The shaft of a 750 mm water valve leaves the body through a neck, with a greased gearbox above. This part closes the neck round the shaft, seals it and steadies it. Heights are from the seat face in the neck, upwards positive.

- Shaft: 63.35 mm, makes quarter turns.
- Bought plain bush to be carried: 63.5 bore, 68.26 outside, 50.8 long.
- Neck bore: 85 mm from 0 to −62, with a lead-in chamfer; below that 76 mm.
- Pocket above the seat face: 126 mm across, 20 high. Nothing may stand out of it.
- The seat face has four M8 threads, 22 deep, on a 104 mm circle, at 45° to the pipe.
- If the valve's inner seal fails, water at 10 bar reaches the underside. None may pass along shaft or bore.
- Gearbox grease can reach the seals.
- It must come out upwards over the shaft, even after years in the damp.
- 200 a year.

Water at 10 bar on the ring between 85 and 63.35 mm pushes up with 2.5 kN, which four M8 screws hold easily. Strength is no issue; true diameters are. I use a ductile iron sand casting, painted outside the fits, with spigot, bush seat and both grooves turned in one chucking.

The spigot is 84.94 mm across and 60 long, 2 mm short of the bore's floor. The bush goes in from below against a shoulder. Above it, a groove of 72 mm squeezes a 5 mm O-ring to 4.3 mm on the shaft. Outside, a groove of 78.6 mm squeezes a 4 mm ring to 3.2 mm in the neck. Both rings are NBR, because of the grease.

The flange is 124 mm across and 11 thick. With 8 mm screw heads it reaches 19 mm, inside the pocket's 20. Two further M8 threads take jacking screws, since a spigot this close will not lift by hand after years in the damp.

CAD program (CadQuery, mm):

```python
"""Gland."""

import cadquery as cq

CLEAR = {6: 6.6, 8: 9, 12: 13.5}
BUSH_SEAT = 68.26
GLAND_BUSH_L = 50.8
GLAND_D = 85
GLAND_L = 60
GLAND_PLAY = 0.06
GLAND_BORE = 63.8
GLAND_FLANGE = (124, 11)
GLAND_CIRCLE = 104
SHAFT_GROOVE = (5.7, 72)
SHAFT_RING_AT = 1
GLAND_GROOVE = (5, 78.6)
GLAND_RING_AT = -12
SHAFT_D = 63.35


def turned(*points):
    """A solid of revolution about z, from (diameter, z) corners."""
    return (
        cq.Workplane("XZ")
        .polyline([(d / 2, z) for d, z in points])
        .close()
        .revolve(360, (0, 0, 0), (0, 1, 0))
    )


def groove(at, width, outer, inner):
    """The room of an O-ring about z = at."""
    return turned((inner, at - width / 2), (outer, at - width / 2), (outer, at + width / 2), (inner, at + width / 2))


d, (flange, top), shoulder = GLAND_D - GLAND_PLAY, GLAND_FLANGE, GLAND_BUSH_L - GLAND_L
gland = (
    turned((GLAND_BORE, top - 1), (GLAND_BORE + 2, top), (flange, top), (flange, 0), (d, 0), (d, 2 - GLAND_L), (d - 2, -GLAND_L),
           (BUSH_SEAT + 1, -GLAND_L), (BUSH_SEAT, 1 - GLAND_L), (BUSH_SEAT, shoulder), (GLAND_BORE, shoulder))
    .cut(groove(SHAFT_RING_AT, *SHAFT_GROOVE, SHAFT_D))
    .cut(groove(GLAND_RING_AT, *GLAND_GROOVE, GLAND_D))
)
gland = (
    gland.faces(">Z").workplane(origin=(0, 0, 0))
    .polarArray(GLAND_CIRCLE / 2, 45, 360, 4)
    .hole(CLEAR[8])
)
gland = (
    gland.faces(">Z").workplane(origin=(0, 0, 0))
    .polarArray(GLAND_CIRCLE / 2, 0, 360, 2)
    .hole(8)  # M8, to jack it out
)

result = gland
```
